Two identical terminals connect the leads of a motor's start switch: one clamps the root of the contact leaf, the other carries the fixed contact. 40,000 a year.
- Lengths run from the first rivet, along the insulating board; heights are from the terminal's underside.
- Fixing: two 2 mm rivets, 8 mm apart. In one place the first of them is the contact itself, with a head 5 mm across. In the other the leaf's root lies under the foot; it is 0.55 mm thick and ends 12 mm along.
- Lead: a 6.3 × 0.8 mm quick-connect receptacle of the flag type, pushed on toward the board. Its wire leaves sideways.
- A screw that fixes the board stands beside the terminal. Its head is 3.1 mm high and reaches to 25 mm along.
- Current: 5.3 A while the motor starts, none in running.
- The windings begin 32 mm in front of the board.
- The joint must stay tight through heat and vibration, and the terminal must not turn when the lead is plugged in.

The receptacle fixes the tab: 6.3 mm wide and 0.8 mm thick, with a 1.7 mm detent hole that its dimple snaps into and corners cut by 1 mm to lead it on. So the whole terminal is one strip of 0.8 mm C260 brass, blanked, pierced and folded once. This brass conducts well and folds without cracking.

The foot lies flat on the board, or on the leaf's root, and the tab stands up at its end, 10 mm high. Past the leaf's root the last 16 mm of the foot stand 0.55 mm off the board. About 13 N at the tab closes that gap, and the board then takes the rest of the push. The receptacle takes the top 6.3 mm and so sits above the screw's head. The tab stands 27 mm along, 2 mm past that head.

Two 2.1 mm holes, 8 mm apart, take the rivets. One rivet alone would let the long foot swing when the lead is pushed on.

The narrowest section is at a rivet hole: (6.3 − 2.1) × 0.8 = 3.4 mm², which carries 5.3 A at 1.6 A/mm². The fold has an inside radius of 0.8 mm, equal to the thickness.

The model, in CadQuery:

```python
"""Switch terminal."""

import cadquery as cq

RIVET_HOLE = 2.1
RIVET_PITCH = 8
TAB_T, TAB_W, TAB_FOOT, TAB_H, TAB_BEND, TAB_LEAD, DETENT, DETENT_D = 0.8, 6.3, 27, 10, 0.8, 1, 4.5, 1.7

# An IEC 61210 quick-connect tab, 6.3 x 0.8, with lead-in and detent hole
terminal = (
    cq.Workplane("XZ")
    .moveTo(-TAB_W / 2, 0)
    .lineTo(TAB_FOOT - TAB_BEND, 0)
    .tangentArcPoint((TAB_FOOT + TAB_T, TAB_BEND + TAB_T), relative=False)
    .lineTo(TAB_FOOT + TAB_T, TAB_H)
    .lineTo(TAB_FOOT, TAB_H)
    .lineTo(TAB_FOOT, TAB_T + TAB_BEND)
    .tangentArcPoint((TAB_FOOT - TAB_BEND, TAB_T), relative=False)
    .lineTo(-TAB_W / 2, TAB_T)
    .close()
    .extrude(TAB_W / 2, both=True)
    .edges("|X and >Z")
    .chamfer(TAB_LEAD)
)
rivet_holes = (
    cq.Workplane("XY")
    .pushPoints([(0, 0), (RIVET_PITCH, 0)])
    .circle(RIVET_HOLE / 2)
    .extrude(TAB_T)
)
detent = (
    cq.Workplane("YZ", origin=(TAB_FOOT, 0, TAB_H - DETENT))
    .circle(DETENT_D / 2)
    .extrude(TAB_T)
)

result = terminal.cut(rivet_holes).cut(detent)
```
